- Small pinion that turns with a brass wheel on a fixed, hardened 1.5 mm pin, greased, at up to about 3,200 rpm.
- Datum: its lower end, which runs on a thrust face.
- Brass wheel: 0.8 mm thick from the datum up, bore 3.2 mm. It drives the pinion with 0.037 N m at stall.
- Driven gear: 48 teeth, module 0.3, 20°, shift −0.23, axis 8.75 mm away, from 1.35 to 2.45 mm above the datum. The ratio is 4.8:1.
- Another gear on the same pin begins 2.9 mm above the datum.
- Yearly need: 30,000, one per unit.

The ratio gives 48 / 4.8 = 10 teeth. So few would be undercut, so the profile is shifted by +0.4, which makes the tip 3.84 mm and the root 2.49 mm.

That root decides the material. With a 1.53 mm running bore, 0.48 mm of wall is left. A separate bush 2.2 mm across would leave under 0.15 mm. The whole pinion is therefore phosphor bronze and runs directly on the pin. The tooth force, 0.037 / 0.0015 = 25 N, suits it.

The teeth are cut along the full 2.85 mm. Over the first 0.8 mm their tips are turned down to 3.25 mm, which is 0.05 mm tight in the wheel. They bite into the brass and carry the torque, and the step behind them sets the depth. The bore is reamed last, after pressing, because the press may close it.

CAD program (FreeCAD, mm):

```python
"""First pinion."""

import math
import FreeCAD as App
import Part
from FreeCAD import Vector

PLAY = 0.05
EDGE = 0.1
BACKLASH, STEEL_BACKLASH, BRASS_BACKLASH, PRESSURE_ANGLE = 0.04, 0.02, 0.03, 20
STAGES = [(0.3, (10, 0.4, 0), (53, -0.4, BACKLASH), 0.8), (0.3, (10, 0.4, 0), (48, -0.23, BACKLASH), 1.1),
          (0.4, (10, 0.4, STEEL_BACKLASH), (33, 0, BRASS_BACKLASH), 2.2), (0.5, (10, 0.4, STEEL_BACKLASH), (31, 0.3, BRASS_BACKLASH), 4.2)]
PINION = [dict(module=m, teeth=z, shift=x, backlash=b, pressure_angle=PRESSURE_ANGLE) for m, (z, x, b), _, _ in STAGES]
FACE = [stage[3] for stage in STAGES]
PAD_H = 0.2
GEAR_GAPS = (0.55, 0.45, 0.4)
RUNNING_BORE = 1.53  # reamed last, once each gear is pressed together
BUSH_SEAT = 2.2
PINION_BORE = [RUNNING_BORE, BUSH_SEAT, BUSH_SEAT]
SEAT_D = [3.2, 4.5, 5.5]  # the bores of wheels 1 to 3
BITE = 0.05  # the pinions' shortened teeth are oversize, and grip like a knurl
BELL_DEPTH = 3.7
BELL_TOP = 2
WHEEL_1_Z = PAD_H
WHEEL_2_Z = WHEEL_1_Z + FACE[0] + GEAR_GAPS[0]
WHEEL_4_Z = WHEEL_2_Z + FACE[1] + GEAR_GAPS[1]
WHEEL_3_Z = WHEEL_4_Z + FACE[3] + GEAR_GAPS[2]
STACK_TOP = WHEEL_3_Z + FACE[2]
PINION_2_Z = WHEEL_2_Z + BELL_DEPTH
PINION_L = [WHEEL_4_Z - PLAY - WHEEL_1_Z, STACK_TOP - PINION_2_Z, STACK_TOP - WHEEL_4_Z]
PINION_SEAT_L = [FACE[0], BELL_TOP, FACE[2]]


def tip_d(gear):
    return gear["module"] * (gear["teeth"] + 2 + 2 * gear["shift"])


def tooth_gaps(module, teeth, shift, backlash, pressure_angle):
    """The gaps between involute teeth; a tooth stands on +X."""
    angle, pitch = math.radians(pressure_angle), module * teeth / 2
    base, root, past = pitch * math.cos(angle), pitch - module * (1.25 - shift), pitch + module * (1.05 + shift)
    thick = module * (math.pi / 2 + 2 * shift * math.tan(angle)) - backlash

    def flank(r, side):
        roll = math.acos(min(base / r, 1))
        half = math.pi / teeth - thick / (2 * pitch) - (math.tan(angle) - angle) + (math.tan(roll) - roll)
        return Vector(r * math.cos(half), side * r * math.sin(half), 0)

    start = max(base, root)
    edges = []
    for side in (1, -1):
        edges.append(Part.Arc(flank(start, side), flank(start + 0.45 * (past - start), side), flank(past, side)).toShape())
        if root < base:
            edges.append(Part.makeLine(flank(root, side), flank(base, side)))
    edges.append(Part.Arc(flank(root, 1), Vector(root, 0, 0), flank(root, -1)).toShape())
    edges.append(Part.Arc(flank(past, 1), Vector(past, 0, 0), flank(past, -1)).toShape())
    gap = Part.Face(Part.Wire(Part.sortEdges(edges)[0]))
    return [gap.rotated(Vector(0, 0, 0), Vector(0, 0, 1), (k + 0.5) * 360 / teeth) for k in range(teeth)]


def turned(points):
    """A turned piece, from the (diameter, height) points of half its section."""
    outline = [Vector(d / 2, 0, z) for d, z in points]
    half = Part.Face(Part.makePolygon(outline + outline[:1]))
    return half.revolve(Vector(0, 0, 0), Vector(0, 0, 1), 360)


def through_bore(d, length):
    """A bore that is chamfered at both ends."""
    return turned([(0, 0), (d + 2 * EDGE, 0), (d, EDGE), (d, length - EDGE), (d + 2 * EDGE, length), (0, length)])


def pinion_profile(k):
    """The outside of the pinion of gear k + 1 from its seat on, as (diameter, height)."""
    seat, rim, step, top = SEAT_D[k] + BITE, tip_d(PINION[k + 1]), PINION_SEAT_L[k], PINION_L[k]
    return [(seat - 2 * EDGE, 0), (seat, EDGE), (seat, step), (rim, step), (rim, top - EDGE), (rim - 2 * EDGE, top)]


k = 0

pinion = turned([(0, 0), *pinion_profile(k), (0, PINION_L[k])])
# the blank's seam lies in a tooth gap, so that every tooth keeps whole faces
pinion.rotate(Vector(0, 0, 0), Vector(0, 0, 1), 180 / PINION[k + 1]["teeth"])
pinion = pinion.cut(through_bore(PINION_BORE[k], PINION_L[k]))
pinion = pinion.cut([gap.extrude(Vector(0, 0, PINION_L[k])) for gap in tooth_gaps(**PINION[k + 1])])

result = pinion
Part.show(result)
```
